At the cord end of a rack power strip, 36.5 mm of the housing's open front lies between the last outlet and a steel end bracket. Close it, and keep the bracket insulated from the soldered mains joints behind.

Distances run forward from the housing's back. The channel is 41.2 mm wide inside; the finished front is at 44.4 mm. A port 4.7 mm deep runs along each wall, centred at 22.2 mm, its inner edge 16.35 mm from the centre line. It can be slid along, and is the only thing to hold on to. The last outlet's tongue reaches 1.4 mm under your edge, between 41.1 and 42.4 mm. At your other end the bracket is flat up to 41.9 mm; in front of that it bends away from you.

A cord bushing, 16.7 mm across, projects 7 mm inward from the bracket, centred at 22.2 mm. It is already wired when your part goes on from the front, before everything slides into the housing together. The row of outlets varies in length by some tenths, and must not rattle. Someone may press on the front with 75 N. 20,000 a year.

The part insulates but holds no live metal, so PC-ABS V0 is enough. It is injection moulded, with two slides for the grooves in its sides.

A 1.8 mm front plate carries two webs. Flanges on each web reach round the port from front and back, so the panel slides on lengthwise and cannot lift out. The front flanges have 0.1 mm of play and take the 75 N push over 34 mm of length. A rib, 6 mm deep, ties the webs together. They start 1.6 mm in from the outlet's end, to clear its tongue.

A 1.8 mm end wall stands between joints and bracket. Its slot, 18.5 mm wide and open to the back, lets the panel drop over the wired bushing. Behind the bushing the slot leaves the bracket bare; there 27 mm of air keeps it from the joints. The plate is 35.9 mm long, and two ribs at its end stand 0.6 mm proud to touch the bracket. Their tips are narrow, so they crush if the row comes out long.

CAD program (CadQuery, mm):

```python
"""Inlet panel. It covers the cord's joints, and drops over the bushing when they are made."""

import math

import cadquery as cq

HEIGHT, DEPTH = 43.6, 44.4  # IEC 60297: a 1U panel is 44.45 - 0.8 high
DRAFT = 0.5
LENGTH = 425
PORT_Y, PORT_Z = 18.7, DEPTH / 2
WALL = 1.2
PORT_OUTSIDE = 4.7
CORD_Z = DEPTH / 2
OUTLETS = 8
PITCH = 44
SEAM = 0.1
PLASTIC = 1.5
PANEL_T = 1.8
THIN = 1.2
PLAY = 0.2
SLIDE_FIT = 0.4
PANEL_WIDTH, PANEL_Z, LAP = HEIGHT - 2 * WALL - SLIDE_FIT, DEPTH - PANEL_T, 1.4
ROOT_R = 0.5
HOOK_REACH = 3
HOOK_PLAY = 0.4
HOOK_Y, HOOK_Z = PORT_Y - PORT_OUTSIDE / 2 - HOOK_PLAY, PORT_Z - PORT_OUTSIDE / 2 - HOOK_PLAY
CRUSH, CRUSH_Y, CRUSH_LENGTH, CRUSH_FLANK = 0.6, 13, 4.6, 55
BLANK_LENGTH = (LENGTH - OUTLETS * PITCH) / 2 - CRUSH
BUSH_SLOT, RIB_DEPTH = 18.5, 6


def drafted(x, length, width, top, bottom, taper=DRAFT):
    """A block centred on x, with the given size at its top; it narrows downwards by the taper."""
    inset = 2 * (top - bottom) * math.tan(math.radians(taper))
    return (
        cq.Workplane("XY", origin=(x, 0, top))
        .rect(length, width)
        .workplane(offset=bottom - top)
        .rect(length - inset, width - inset)
        .loft()
    )


def hook_throats(length, *spans):
    """Grooves along the outside of the hooks, each from one height to another."""
    y = HOOK_Y + HOOK_REACH
    throats = cq.Sketch()
    for low, high in spans:
        z = (low + high) / 2
        throats = throats.push([(-y, z), (y, z)]).rect(2 * HOOK_REACH, high - low).reset()
    throats = throats.vertices().fillet(ROOT_R).reset()
    return cq.Workplane("YZ").placeSketch(throats).extrude(length / 2, both=True)


def end_panel():
    """Its end wall, at +x, insulates the ear; two webs grip the screw ports from both sides."""
    web = BLANK_LENGTH - LAP - PLAY
    end = BLANK_LENGTH / 2
    port_top = PORT_Z + PORT_OUTSIDE / 2 + SEAM
    panel = (
        drafted(end - web / 2, web, 2 * (HOOK_Y + HOOK_REACH), PANEL_Z, HOOK_Z - PLASTIC)
        .union(drafted(end - PANEL_T / 2, PANEL_T, 2 * HOOK_Y, PANEL_Z, WALL + PLAY))
        .cut(drafted(-PANEL_T, BLANK_LENGTH, 2 * (HOOK_Y - PLASTIC), PANEL_Z, WALL, -DRAFT))
        .cut(hook_throats(BLANK_LENGTH, (HOOK_Z, port_top), (port_top + PLASTIC, PANEL_Z)))
    )
    # a rib ties the webs
    panel = panel.union(
        drafted(end - web + THIN / 2, THIN, 2 * HOOK_Y - PLASTIC, PANEL_Z, PANEL_Z - RIB_DEPTH)
    )
    panel = panel.union(
        cq.Workplane("XY", origin=(0, 0, PANEL_Z))
        .box(BLANK_LENGTH, PANEL_WIDTH, PANEL_T, centered=(True, True, False))
    )
    # The ear bears on two crush ribs, which take up the tolerance of the row's length
    tip = PLASTIC / 2 - (CRUSH + PLAY) / math.tan(math.radians(CRUSH_FLANK))
    crush_rib = (
        cq.Workplane("XY", origin=(end - PLAY, CRUSH_Y, DEPTH))
        .polyline([(0, -PLASTIC / 2), (CRUSH + PLAY, -tip), (CRUSH + PLAY, tip), (0, PLASTIC / 2)])
        .close()
        .extrude(-CRUSH_LENGTH)
    )
    return panel.union(crush_rib).union(crush_rib.mirror("XZ"))


result = end_panel().cut(
    drafted(BLANK_LENGTH / 2, 3 * PANEL_T, BUSH_SLOT, CORD_Z + BUSH_SLOT / 2, 0, -DRAFT)
)
```
